- Finishes the rear of a glass terrarium's base, in the dark wood look of the boards beside it.
- Datum: the cabinet top, z = 0.
- The tank is 500 mm wide. Its floor pane's underside is at z = 5, and the rear glass above it is flat.
- At each corner it meets a side board 3 mm thick, whose outer face stands 4 mm off the glass and whose end is cut at 45°. The side boards' top edge is at z = 24.
- A heat mat lies under the floor, and its 4 mm lead has to come out at the rear.
- No load beyond handling. Damp air, and spills on the cabinet.
- There is little bench space for clamping.
- 1,000 a year.

The lead settles the lower edge. The board starts level with the floor pane at z = 5, so a 4 mm lead passes under it with no notch to cut. The top edge lines up with the side boards at z = 24, which makes the strip 19 mm high.

It is 3 mm faced MDF, ripped from sheet, with the wood-grain facing as its finish and the cut edges varnished against damp. Both ends are mitred at 45° to meet the side boards, which hides this board's raw ends. The outer face is 508 mm long: the tank's 500 plus 4 mm at each side.

That leaves 1 mm behind the board for foam tape along its full length. The tape needs no clamps, and the mitres carry nothing.

The part in OpenSCAD (millimetres):

```openscad
// Base back, lying on its outer face: +Y is up, and y = 0 is the lower edge, 5 mm above the cabinet top.

$fn = 96;

TANK_W = 500;
FOOT_H = 5;
BASE_Z = 2; // the trims stay clear of spills
TRIM = 3;
PLINTH_H = 22;
TAPE = 1;
PLINTH_Z = BASE_Z + PLINTH_H;
TRIM_W = TANK_W + 2 * (TAPE + TRIM);
length = TRIM_W;
height = PLINTH_Z - FOOT_H;
far_end = 45;

translate([0, height, 0])
    rotate([90, 0, 0])
        linear_extrude(height = height)
            polygon([
                [-length / 2, 0],
                [length / 2, 0],
                [length / 2 - TRIM / tan(far_end), TRIM],
                [-length / 2 + TRIM, TRIM],
            ]);
```
